Twelve lamps under the top of a robot's sensor head must show as a ring of dots round its button, bright enough to read indoors. The datum is the button's axis where it meets the cover's curved outer surface. The cover is about 10 mm thick there, flat below, with twelve 6.4 mm holes at 18.5 mm radius. The button's 19 mm barrel passes through everything, and its nut clamps the stack from below. The lamp board is 46 mm across, with its upper face 14.4 mm down and its lamps under the holes; it has a 2.4 mm hole 13.5 mm from the axis, towards the robot's front and in line with a lamp, to set its angle. Rain must not pass the holes. 200 a year are needed.

Twelve loose light pipes would be slow to fit, so I join them by a disc, 46 mm across and 2 mm thick, that lies against the cover's underside. Tinted clear resin carries the light, and printing gives pips whose ends follow the cover's curve, not all alike, with no mould.

The pips are 5.5 mm in 6.4 mm holes. That leaves 0.45 mm all round, so all twelve go in at once. Clear silicone bonds the guide and fills those gaps, which keeps the rain out.

A collar 25 mm across stands 2.4 mm below the disc. It takes the nut's clamping and leaves the lamps their height. The bore is 19.6 mm for the button, and a 2 mm peg enters the board's hole, so each lamp stays under its pip.

The model, in CadQuery:

```python
"""Crown light guide. Twelve pips that end flush with the dome. It is bonded under the crown with clear silicone, which also fills the gap round each pip."""

import math
import cadquery as cq

GAP = 0.3  # all round the button's barrel


def polar(radius, angle):
    return radius * math.cos(math.radians(angle)), radius * math.sin(math.radians(angle))


def circle_of(radius, count):
    return [polar(radius, k * 360 / count) for k in range(count)]


BOARD_T = 1.6
DOME_ROWS = [
    ((-39.5, 271), (-89.5, 103), 70, 0.5, 2),
    ((-59.5, 269.5), (-97.5, 112), 64, 0.47, 2.1),
    ((-76.5, 266), (-103, 122), 57, 0.43, 2.3),
    ((-94, 260), (-107, 132.5), 50, 0.38, 2.6),
    ((-109, 248.5), (-109, 142), 43, 0.34, 2.8),
]
DOME_FULL = 2.1
CROWN_TILT = 15
CROWN = cq.Plane((0, -76.5, 266), (1, 0, 0), (0, -math.sin(math.radians(CROWN_TILT)), math.cos(math.radians(CROWN_TILT))))
KEY_D = 19
PIP_R = 18.5
PIPS = 12
PIP_D = 5.5
CROWN_PAD, CROWN_D, GUIDE_T, GUIDE_COLLAR = 10, 46, 2, (25, 2.4)
CROWN_PEG = (0, -13.5)


def dome_section(top, bottom, half, widest, full):
    """An egg-shaped section of the dome, the sensor head's cover, upright or leaning back."""
    up = cq.Vector(0, *top) - cq.Vector(0, *bottom)
    centre = cq.Vector(0, *bottom) + up * widest
    points = []
    for c, s in circle_of(1, 24):
        power, high = (DOME_FULL, up.Length * (1 - widest)) if s > 0 else (full, up.Length * widest)
        r = (abs(c) ** power + abs(s) ** power) ** (-1 / power)
        points.append(centre + cq.Vector(half * r * c, 0, 0) + up.normalized() * (high * r * s))
    return cq.Wire.assembleEdges([cq.Edge.makeSpline(points, periodic=True, parameters=list(range(25)))])


def dome_body():
    return cq.Solid.makeLoft([dome_section(*row) for row in DOME_ROWS])


dome = cq.Workplane(obj=dome_body().moved(cq.Location(CROWN).inverse))
bore = KEY_D / 2 + GAP


def pad():
    return cq.Workplane("XY", origin=(0, 0, -CROWN_PAD))


pips = pad().polarArray(PIP_R, 0, 360, PIPS).circle(PIP_D / 2).extrude(2 * CROWN_PAD).intersect(dome)

guide = (
    pips
    .union(pad().circle(CROWN_D / 2).circle(bore).extrude(-GUIDE_T))
    .union(pad().circle(GUIDE_COLLAR[0] / 2).circle(bore).extrude(-(GUIDE_T + GUIDE_COLLAR[1])))
    .union(pad().moveTo(*CROWN_PEG).circle(1).extrude(-(GUIDE_T + GUIDE_COLLAR[1] + BOARD_T)))
)

result = guide
```
